In a hobby gearmotor, one compound gear spins freely on the acetal output shaft and passes the drive on. Heights are from its thrust seat in the housing.

It is driven by a 10-tooth acetal pinion (module 0.6, 20°, profile shift +0.4) that spans −1.75 to 3.9 mm, and must turn 2.8 times slower. It drives a 24-tooth acetal gear (shift −0.15) that lies from 3.95 to 5.65 mm, and must turn 12/7 times faster than that gear. Both partners share an axis 11.6 mm from the shaft's.

The shaft is 5.68 mm across at the seat and widens evenly to 5.80 at 6.0 mm, where the output gear's back face limits the room. The housing comes within 9.6 mm of the shaft's axis. Stalled, the gear passes 0.025 N·m; it runs at up to 1,700 rpm relative to the shaft, in grease. Quantity: 20,000 a year.

The ratios fix 28 teeth for the wheel and 14 for the pinion. At module 0.6 both pairs would sit 11.4 mm apart, so I shift the profiles, −0.05 on the wheel and +0.5 on the pinion, to suit 11.6 mm.

All its partners are acetal, and acetal wears badly against itself, so this gear is moulded in nylon 6.

It is 5.9 mm long in the 6.0 mm available. The wheel is 2.2 mm thick and 18.2 mm across, clear of the housing. The pinion fills the remaining 3.7 mm and covers the driven gear's full face.

The bore follows the shaft's taper with 0.15 mm of play, which also gives the core pin its draft. Apart from the lead-in at the bore's end, the thinnest place is under the pinion's tooth roots, about 0.75 mm. The stalled tooth force there is 25 N·mm / 4.2 mm = 6 N.

CAD program (build123d, mm):

```python
"""Idler gear; z = 0 lies 1.05 mm above the housing's thrust seat."""

from math import acos, cos, pi, radians, sin, tan
from build123d import *

BOX_HALF = 9.3
BOX_WALL = 1.4
BOX_IN = BOX_HALF - BOX_WALL
DRAFT = 1
JOURNAL_D = 5.8
JOURNAL_HALF = 10.2
FINE_DRAFT = 0.55
JOURNAL_RUN = 0.15
LEAD_IN = 0.3
THRUST_GAP, END_PLAY = 0.05, 0.2  # between the gears of a stack, and over its top
MODULE = 0.6
PRESSURE_ANGLE = radians(20)
BACKLASH = 0.1
ROOT_ROUND = 0.25
IDLER_WHEEL = (28, MODULE, -0.05, 9.11, 7.67)
IDLER_PINION = (14, MODULE, 0.5, 5.1, 3.72)
IDLER_Z = (-1, 1.2, 4.9)  # back, top of the wheel, top of the pinion
OUTPUT_Z = (IDLER_Z[2] + THRUST_GAP, 7.6, BOX_IN - END_PLAY)  # back, top of the wheel, top of the collar


def polar(r, angle):
    return r * cos(angle), r * sin(angle)


def cone(d, z0, z1, at=(0, 0), draft=DRAFT):
    """A boss or core pin, d across at z0, that narrows toward z1."""
    plane = Plane((*at, z0), z_dir=(0, 0, 1 if z1 > z0 else -1))
    return Solid.make_cone(d / 2, d / 2 - abs(z1 - z0) * tan(radians(draft)), abs(z1 - z0), plane)


def half_tooth(gear, r):
    """Half the angle that a tooth takes up at radius r."""
    teeth, module, shift, *_ = gear
    base = module * teeth / 2 * cos(PRESSURE_ANGLE)
    rolled = acos(min(base / r, 1))
    thickness = module * (pi / 2 + 2 * shift * tan(PRESSURE_ANGLE)) - BACKLASH / 2
    return thickness / (module * teeth) + tan(PRESSURE_ANGLE) - PRESSURE_ANGLE - tan(rolled) + rolled


def gear_outline(gear, z):
    """Involute teeth with fully rounded roots, the first along +x."""
    teeth, module, _, tip, root = gear
    start, pitch = max(root + ROOT_ROUND, module * teeth / 2 * cos(PRESSURE_ANGLE)), 2 * pi / teeth
    flank = lambda middle, side: [polar(r, middle + side * half_tooth(gear, r)) for r in (start, start + 0.4 * (tip - start), tip)]
    with BuildSketch(Plane.XY.offset(z)) as sketch:
        with BuildLine():
            for k in range(teeth):
                rising, falling = flank(k * pitch, -1), flank(k * pitch, 1)
                ThreePointArc(*rising)
                Line(rising[-1], falling[-1])
                ThreePointArc(*falling)
                ThreePointArc(falling[0], polar(root, (k + 0.5) * pitch), flank((k + 1) * pitch, -1)[0])
        make_face()
    return sketch.sketch


def journal_bore():
    """The running fit round the tapered output shaft, as a cone that runs on past both ends of the gear."""
    return cone(JOURNAL_D + JOURNAL_RUN, OUTPUT_Z[0], -JOURNAL_HALF, draft=FINE_DRAFT)


wheel = IDLER_WHEEL
pinion = IDLER_PINION
levels = IDLER_Z
bore = journal_bore()

back, step, top = levels
with BuildPart() as gear:
    extrude(gear_outline(wheel, back), amount=step - back, dir=(0, 0, 1))
    extrude(gear_outline(pinion, step), amount=top - step, dir=(0, 0, 1))
    add(bore, mode=Mode.SUBTRACT)
    chamfer([gear.faces().sort_by(Axis.Z)[end].inner_wires()[0].edges()[0] for end in (0, -1)], LEAD_IN)

result = gear.part
```
